Your part fixes a screw-on satellite antenna to the roof of a research drone and steadies its foot.

Datum: the roof's top face, on the antenna's axis.

- Roof: 3 mm nylon with a 10 mm hole in the middle and three 3.4 mm holes on a 17 mm circle, at 90°, 210° and 330°. Screws come from below.
- Connector: an SMA bulkhead jack, 6.35 mm thread, comes up from below. Its hexagon, 9.2 mm over corners, lies in the roof's hole and bears on your underside; a 2 mm nut goes on top. The thread ends at z = 12.
- Antenna: 24 mm across, from z = 6.5 to 57.
- A 20 N knock at the antenna's top must not be left to the connector alone.

Outdoors, dry. 200 a year.

A cup does both jobs: its floor holds the jack, and its wall stands round the antenna's foot. All of it is round, so I turn it from 6061 bar and tap the three holes afterwards.

The floor is 4 mm thick. That gives an M3 x 6 screw 3 mm of thread after the 3 mm roof, and with the 2 mm nut on top it ends at z = 6, half a millimetre under the antenna. The jack's hole is 6.5 mm.

The wall rises to z = 14, so it overlaps the antenna by 7.5 mm. Its bore is 24.4 mm, 0.2 mm clear all round. The wall is 1 mm thick.

Left open, that gap would miss the need: the connector would take the 20 N knock alone. At the nut's top, 51 mm below the knock, the moment is 1.0 N m. Over the 6 mm of brass thread above the nut (5.5 mm core, 4.1 mm bore) that gives a tilt of 0.002 rad, or about 0.02 mm at the cup's rim, a tenth of the gap. So I fill the gap: thin polyester tape is wound round the antenna's foot, 0.2 mm thick in all and in the direction that screwing in tightens, until the foot turns into the cup without play. Then the wall shares the knock from the start.

At the roof it flares into a 29 mm flange. A knock then tips the base about a wider edge and pulls less on the screws.

The model, in FreeCAD:

```python
"""Antenna base."""

import math
import FreeCAD as App
import Part
from FreeCAD import Vector

BASE_FLARE = 2.5
BASE_D, BASE_H, BASE_FLANGE, BASE_FLOOR, BASE_BORE, SMA_HOLE = 26.4, 14, (29, 1), 4, 24.4, 6.5  # SMA bulkhead, 1/4-36; tape round the antenna's foot fills the bore
BASE_SCREWS = [(8.5 * math.cos(math.radians(a)), 8.5 * math.sin(math.radians(a))) for a in (90, 210, 330)]


def post(d, z0, z1, at=((0, 0),)):
    """Upright cylinders."""
    return [Part.makeCylinder(d / 2, z1 - z0, Vector(x, y, z0)) for x, y in at]


def turned(profile):
    """A profile of (r, z) revolved about z."""
    points = [Vector(r, 0, z) for r, z in profile]
    half = Part.Face(Part.makePolygon(points + points[:1]))
    return half.revolve(Vector(0, 0, 0), Vector(0, 0, 1), 360)


BASE_OUTSIDE = [(BASE_FLANGE[0] / 2, 0), (BASE_FLANGE[0] / 2, BASE_FLANGE[1]), (BASE_D / 2, BASE_FLARE), (BASE_D / 2, BASE_H - 0.3), (BASE_D / 2 - 0.3, BASE_H)]

part = turned([(SMA_HOLE / 2, 0), *BASE_OUTSIDE, (BASE_BORE / 2, BASE_H), (BASE_BORE / 2, BASE_FLOOR), (SMA_HOLE / 2, BASE_FLOOR)])
part = part.cut(post(3, 0, BASE_FLOOR, BASE_SCREWS))

result = part
Part.show(result)
```
